The carbon propeller of a drone is clamped to its engine by four screws. Their heads would crush the laminate, so a part is needed between heads and propeller.

- Propeller hub: 46 mm in diameter, 22 mm thick, flat face.
- Screws: M5 x 40 with 8.5 mm heads, on a 29 mm circle at 90° steps. The engine's threads are 16 mm deep.
- A 10 mm centring pilot on the engine stands 4 mm out of the propeller's face.
- The engine gives 6.4 N m at 7,500 rpm in pulses, and friction under the clamped hub has to carry it.
- It must not upset the balance.
- Rain and exhaust. 50 a year, one on each aircraft.

At 7,500 rpm the part must be round and true to its centre, so it is turned from 6061-T6 bar and its four holes are drilled in a jig. Aluminium keeps the mass low behind the engine.

The disc is 44 mm in diameter, just inside the propeller's hub. It bears on about 1,350 mm², while four bare screw heads would have some 140 mm². The same clamping force therefore presses the carbon nearly ten times less, and the screws can be tightened enough for friction to carry the torque.

It is 5 mm thick. That spreads the load between the screws and covers the pilot, which stands 4 mm out. Propeller and washer take 27 mm of the 40 mm screws, which leaves 13 mm in the thread. The 10.1 mm bore centres on the pilot, and the 5.5 mm holes leave the screws free of that job. The outer edge has a 1 mm chamfer.

A bare disc would not stand the rain: wet aluminium corrodes where it touches carbon, which eats away the seat and slackens the screws. It is therefore anodised all over, about 15 µm thick and sealed, after the holes are drilled. The bore closes by some 0.015 mm and still passes over the pilot.

The model, in FreeCAD:

```python
"""Propeller washer, anodised all over and sealed after drilling; sizes are before the coat."""

import FreeCAD as App
import Part
from FreeCAD import Vector
import math

PROP_PILOT = 10
PROP_PCD = 29
PROP_WASHER = (44, 5)
CLEAR = {3: 3.4, 4: 4.5, 5: 5.5, 6: 6.6, 8: 9}


def polar(d, angles):
    return [(d / 2 * math.cos(math.radians(a)), d / 2 * math.sin(math.radians(a))) for a in angles]


def spindle(profile, *cuts):
    """A turned piece from its outside corners (diameter, z), less its bores and holes."""
    corners = [(0, profile[0][1]), *[(d / 2, z) for d, z in profile], (0, profile[-1][1])]
    points = [Vector(x, 0, z) for x, z in corners]
    face = Part.Face(Part.makePolygon(points + points[:1]))
    body = face.revolve(Vector(0, 0, 0), Vector(0, 0, 1), 360)
    return body.cut(list(cuts))


def bore(d, z0, z1, x=0, y=0):
    """A plain bore."""
    return Part.makeCylinder(d / 2, z1 - z0, Vector(x, y, z0))


PROP_HOLES = polar(PROP_PCD, (45, 135, 225, 315))


def prop_washer_profile():
    d, thick = PROP_WASHER
    return [(d, 0), (d, thick - 1), (d - 2, thick)]


result = spindle(prop_washer_profile(), bore(PROP_PILOT + 0.1, 0, PROP_WASHER[1]), *[bore(CLEAR[5], 0, PROP_WASHER[1], x, y) for x, y in PROP_HOLES])
Part.show(result)
```
